This piece keeps sun and rain off the battery and control box on top of a cleaning robot's beam; both are sealed themselves. Heights are from the beam's top, and y runs along it from the robot's middle. The covered floor is 182 mm wide, from y = -257 to -1210, but widens to 244 mm over the last 102 mm. The control box is 180 mm wide up to a height of 80 mm. Four M4 nuts wait at a height of 96 mm, at x = ±40, y = -1166 and -281. At y = -1213 the piece meets an end housing whose sides lean 19.5 degrees, from 264 mm width at the beam's top to 190 mm at 105 mm height. A 22 mm push-button, 34 mm deep, must be in reach from the side. 3,000 are made a year.

A long thin shell that lives in the sun suits ASA, moulded in one piece with 3.2 mm walls.

It is 191 mm wide at the foot with 1 degree of draft, which still leaves 0.9 mm beside the control box. Over the last 105 mm the sides flare by 35 mm to meet the housing. That end is open, since the housing closes it. The roof stands 111 mm high and is slightly crowned.

The screws sit in 8.4 mm recesses, whose tubes reach down to the nuts and end in 3 mm floors. The tubes' roots are rounded with 1.5 mm. The button goes in the side at y = -976, in the free stretch before the control box; its hole lies across the draw and is drilled.

The hood must be free to grow along the beam. ASA grows about 0.07 mm more per metre and kelvin than the aluminium beam, so over the 885 mm between the screws 40 K make 2.5 mm, and a moulding's length strays by some 0.15%, or 1.3 mm; in a round 4.5 mm hole an M4 screw would have only 0.25 mm each way. So the two holes at y = -281 are slots 12.5 mm long in y, for 4 mm each way, in recesses 16.4 mm long with tubes to match. Those at y = -1166 are round, and hold the hood in its place at the housing. The screws' 7 mm heads leave the slots' ends open, so a little rain gets in there; it lands on the bracket that holds the nuts, beyond the battery's end, and the battery is sealed itself. The closed end stands at y = -245, where its inside clears the floor's corners by 4.5 mm, since a short hood draws in by 3.9 mm there when it is 40 K colder; 2 mm further in it would strike them.

CAD program (CadQuery, mm):

```python
"""Hood."""

import math
import cadquery as cq

MODULE, ROW_PLAY = 2256, 34  # the play lets the robot skew past a module that lies 50 mm up or down the slope
WHEEL_D = 124
END_Y = (MODULE + ROW_PLAY + WHEEL_D) / 2  # middle of the robot to the roller axes
CLEAR = {3: 3.4, 4: 4.5, 5: 5.5, 6: 6.6}
END_SLANT = 19.5
END_TOP_HALF = 95
RIM_Z = 6
RECESS_FLOOR = 3
INSIDE_R = 1.5
HOOD_Y = (-END_Y - RIM_Z + 0.2, -245)
HOOD_HALF, HOOD_DRAFT, HOOD_H, HOOD_CROWN, HOOD_WALL, HOOD_EDGE_R, HOOD_CORNER_R, HOOD_BOW = 95.5, 1, 111, 5.5, 3.2, 5, 10, 5
HOOD_FLARE, HOOD_FLARE_L = 35, 105
HOOD_SCREW_X, BRIDGE_Y, HOOD_RECESS_D = 40, (-1166, -281), 8.4
HOOD_SCREWS = [(s * HOOD_SCREW_X, y) for y in BRIDGE_Y for s in (1, -1)]
HOOD_SLIDE = 4  # each way at the far screws, since the hood grows more than the beam
BUTTON_Y = -976
BUTTON_H = 38
BUTTON_HOLE = 22.2
SHEET = 2
BRIDGE_H = 94


def rise(length, degrees):
    """How far a slope of that angle rises over the length."""
    return length * math.tan(math.radians(degrees))


def level(z):
    return cq.Workplane("XY", origin=(0, 0, z))


def screw_ways(width, z):
    """Round at the end housing, and slots along the beam at the far end."""
    return (
        level(z)
        .pushPoints(HOOD_SCREWS[:2])
        .circle(width / 2)
        .pushPoints(HOOD_SCREWS[2:])
        .slot2D(width + 2 * HOOD_SLIDE, width, 90)
    )


def drafted(width, z, degrees):
    """The screw ways from the top of the hood down to z, narrowing by their draft."""
    return screw_ways(width, HOOD_H).extrude(HOOD_H - z, taper=degrees).mirror("XY", (0, 0, HOOD_H))


def hood_plan(z, wall):
    """The hood's outline at height z; toward the end housing it flares out to that housing's slanting sides."""
    half = HOOD_HALF - wall - rise(z, HOOD_DRAFT)
    flare = max(HOOD_FLARE - rise(z, END_SLANT - HOOD_DRAFT), 0.6) - (wall / 3 if z < 1 else 0)
    near, far = HOOD_Y[0], HOOD_Y[1] - wall - rise(z, HOOD_DRAFT)
    # the flare's arc runs tangent into the straight side
    flare_r = (flare**2 + HOOD_FLARE_L**2) / (2 * flare)
    turn = math.asin(HOOD_FLARE_L / flare_r) / 2
    mid_x = half + flare_r * (1 - math.cos(turn))
    mid_y = near + HOOD_FLARE_L - flare_r * math.sin(turn)
    outline = (
        level(z)
        .moveTo(half + flare, near)
        .threePointArc((mid_x, mid_y), (half, near + HOOD_FLARE_L))
        .lineTo(half, far - HOOD_BOW)
        .threePointArc((0, far), (-half, far - HOOD_BOW))
        .lineTo(-half, near + HOOD_FLARE_L)
        .threePointArc((-mid_x, mid_y), (-half - flare, near))
        .close()
        .val()
    )
    plan = cq.Face.makeFromWires(outline)
    corners = [v for v in plan.Vertices() if abs(v.Y - far + HOOD_BOW) < 1e-4]
    return plan.fillet2D(HOOD_CORNER_R - wall, corners).outerWire()


def hood_body(wall=0.0):
    crown_r = (END_TOP_HALF**2 + HOOD_CROWN**2) / (2 * HOOD_CROWN)
    crown = (
        cq.Workplane("XZ", origin=(0, sum(HOOD_Y) / 2, HOOD_H - crown_r))
        .circle(crown_r - wall)
        .extrude(HOOD_Y[1] - HOOD_Y[0], both=True)
    )
    body = cq.Solid.makeLoft([hood_plan(0, wall), hood_plan(HOOD_H + 1, wall)], True)
    return (
        cq.Workplane(obj=body)
        .intersect(crown)
        .faces(">Z")
        .edges("not <Y")
        .fillet(HOOD_EDGE_R - wall)
    )


def hood_moulding():
    seat = SHEET + BRIDGE_H
    room = hood_body(HOOD_WALL).cut(drafted(HOOD_RECESS_D + 5, seat, 1))
    roots = [e for wire in room.faces(">Z").val().innerWires() for e in wire.Edges()]
    room = room.newObject(roots).fillet(INSIDE_R)  # the roots of the screw tubes
    return (
        hood_body()
        .cut(room)
        .cut(drafted(HOOD_RECESS_D, seat + RECESS_FLOOR, 1))
        .cut(screw_ways(CLEAR[4], seat).extrude(RECESS_FLOOR))
    )


def button_seat():
    return cq.Plane(
        origin=(HOOD_HALF - rise(BUTTON_H, HOOD_DRAFT), BUTTON_Y, BUTTON_H),
        xDir=(0, 1, 0),
        normal=(1, 0, rise(1, HOOD_DRAFT)),
    )


button_hole = cq.Workplane(button_seat()).circle(BUTTON_HOLE / 2).extrude(2 * HOOD_WALL, both=True)

result = hood_moulding().cut(button_hole)
```
